A radar controller sits on the outside of a rover's front wall and needs a cover against stones and driven rain; it needn't seal. Measured from the wall and the controller's centre, the controller is 100 mm wide, 130 high and reaches 63 mm out. It stands in a bracket whose two side flanges are 148.9 mm apart over their outer faces, 172 mm high and 26 mm deep, each with M3 threads 60 mm above and below centre, 16 mm from the wall. A folded antenna hangs 116 mm in front of the wall and must not touch. Two covers a year, taken off in the field with one small key.

The cover has to slip over the bracket and come off forwards, so it is a five-sided box, open at the wall. One laser-cut blank of 1.52 mm 5052 folds up on four sides; no welding is needed.

Outside it measures 152 × 192 × 100 mm. The inside width of 148.96 mm leaves 0.05 mm at each bracket flange, so the side screws pull metal onto metal. At 100 mm deep it stays 16 mm short of the hanging antenna and leaves 35 mm of air in front of the controller.

Reliefs at the corners let all four sides fold, and leave slots about 3 mm wide. That is acceptable because the cover only has to deflect. The edges stop 0.5 mm short of the wall, so they don't scrape its paint. Four 3.8 mm holes take the M3 side screws with room for bending errors.

CAD program (CadQuery, mm):

```python
"""Front box."""

import cadquery as cq

THIN = 1.52
CLEAR = {2.5: 2.9, 3: 3.4, 4: 4.5, 5: 5.5, 6: 6.6, 8: 9, 10: 11}
BOX_SIZE = (152, 192, 100)
BOX_SIDE_SCREWS = [(-60, 16), (60, 16)]


def folded(x, top, thickness, z, plane):
    """Sheet bent at right angles with an inside radius of one thickness."""
    bend = 2 * thickness
    return (
        cq.Workplane(plane)
        .moveTo(x, 0.5)
        .lineTo(x, top - bend)
        .tangentArcPoint((-bend, bend))
        .lineTo(bend - x, top)
        .tangentArcPoint((-bend, -bend))
        .lineTo(-x, 0.5)
        .lineTo(thickness - x, 0.5)
        .lineTo(thickness - x, top - bend)
        .tangentArcPoint((thickness, thickness))
        .lineTo(x - bend, top - thickness)
        .tangentArcPoint((thickness, -thickness))
        .lineTo(x - thickness, 0.5)
        .close()
        .extrude(z, both=True)
    )


width, height, depth = BOX_SIZE
x, y, relief = width / 2, height / 2, 2 * THIN + 0.5

holes = (
    cq.Workplane("YZ")
    .pushPoints(BOX_SIDE_SCREWS)
    .circle((CLEAR[3] + 0.4) / 2)
    .extrude(x, both=True)
)

result = (
    folded(x, depth, THIN, y - relief, "XZ")
    .union(folded(y, depth, THIN, x - relief, "YZ"))
    .cut(holes)
)
```
